Design the rocker that guides the top of a robot's knee linkage. It swings about 94° on a pin in the thigh, and a second pin at its free end joins a linear drive and a link. Datum: the middle of the pivot pin.

- Pivot pin Ø10, between thigh walls 62 mm apart.
- End pin Ø10, parallel, 57.4 mm away. The link on it is 28 mm wide with an end radius of 8.5 mm.
- Both pins run in bought flanged bushes: Ø12 body, 6 mm long under a Ø18 × 1 mm flange. Allow 0.15 mm play at each flange.
- With the leg straight, the link lies 22° from the rocker, and its flank comes within 13 mm of the pivot's axis.
- The shin's lever, 13 mm wide, sits in the middle of the link's lower end. With the leg straight, its flank comes within 9.6 mm of the pivot's axis.
- At full bend, two Ø14 rubber buffers, 12 mm either side of the middle, rest on the rocker 9 mm from the pivot's axis.
- Load along the rocker: up to 4.4 kN, push or pull.
- 200 a year; dry indoor use.

The bushes set most of the widths. Their Ø18 flanges need a face of that size, so hub and arms are 18 mm across, with 3 mm of metal round each Ø12 bore. The hub is 59.7 mm long, which leaves 1.15 mm to each thigh wall for flange and play.

Two arms straddle the link, 30.3 mm apart for the same reason. Each is 6.85 mm thick, a little more than the bush is long. Beside the end bores, 4.4 kN acts on 2 × 6 × 6.85 = 82 mm², less 3 mm² for the bushes' chamfers. That makes 56 MPa, which is modest for 7075.

The gap between the arms runs right down to the hub, because the link lies almost in line with the rocker when the leg is straight. Away from the arms the hub stays round at 9 mm radius, for the buffers and to clear the shin's lever by 0.6 mm. Toward the arms it has square shoulders, which clear the link by about 1 mm. Milling from one block keeps both bores parallel, and 3.2 mm corners at the gap's root suit the cutter.

The hub's bushes go in from its ends, and the end bushes from the gap. All four mouths have a chamfer of 1.2 mm × 45°, because the rounded root under a formed flange can be 1 mm. With chamfers of only 0.4 mm, the flanges would stand at least 0.2 mm off their faces and use up the 0.15 mm of play. A necked chamfer cutter reaches the two mouths in the gap through the end bores.

The part in CadQuery (millimetres):

```python
"""Knee rocker."""

import math
import cadquery as cq

LEAD = 0.4
ROCKER_PIVOT = (-2, 521)
ROCKER_TIP = (-40, 564)
THIGH_IN = 31
LINK_PIN = 10
BUSH_FLANGE, FORK_PLAY = 1, 0.3  # of the flanged bushes, and their end play in each fork
BUSHED = BUSH_FLANGE + FORK_PLAY / 2  # from a face that a bush sits on to the face across from it
BUSH_LEAD = 1.2  # chamfer that clears the rounded root under a bush's flange
LINK_OUT = 14
ROCKER_OUT = 22
ROCKER_HUB = THIGH_IN - BUSHED


def mouths(*levels):
    """Picks the rims of the bush holes at these levels along x."""
    return lambda e: (
        e.geomType() == "CIRCLE"
        and abs(e.radius() - (LINK_PIN / 2 + 1)) < 1e-3
        and any(abs(e.Center().x - level) < 1e-3 for level in levels)
    )


ROCKER_L = math.dist(ROCKER_PIVOT, ROCKER_TIP)

hub, ear = ROCKER_HUB, LINK_OUT + BUSHED

barrel = cq.Workplane("YZ", origin=(-hub, 0, 0)).circle(9).extrude(2 * hub)
gap = (
    cq.Workplane("XY", origin=(0, 0, 9))
    .box(2 * ear, 18, ROCKER_L + 11, centered=(True, True, False))
    .edges("|Y")
    .edges("<Z")
    .fillet(3.2)
)
pins = (
    cq.Workplane("YZ", origin=(-hub, 0, 0))
    .pushPoints([(0, 0), (0, ROCKER_L)])
    .circle(LINK_PIN / 2 + 1)
    .extrude(2 * hub)
)

rocker = (
    cq.Workplane("YZ", origin=(-ROCKER_OUT, 0, 0))
    .center(0, ROCKER_L / 2)
    .slot2D(ROCKER_L + 18, 18, 90)
    .extrude(2 * ROCKER_OUT)
    .union(barrel)
    .cut(gap)
    .cut(pins)
)
rocker = rocker.edges().filter(mouths(ROCKER_OUT)).chamfer(LEAD)
# the bushes go in at the hub's ends and from the gap
rocker = rocker.edges().filter(mouths(hub, -hub, ear, -ear)).chamfer(BUSH_LEAD)

result = rocker
```
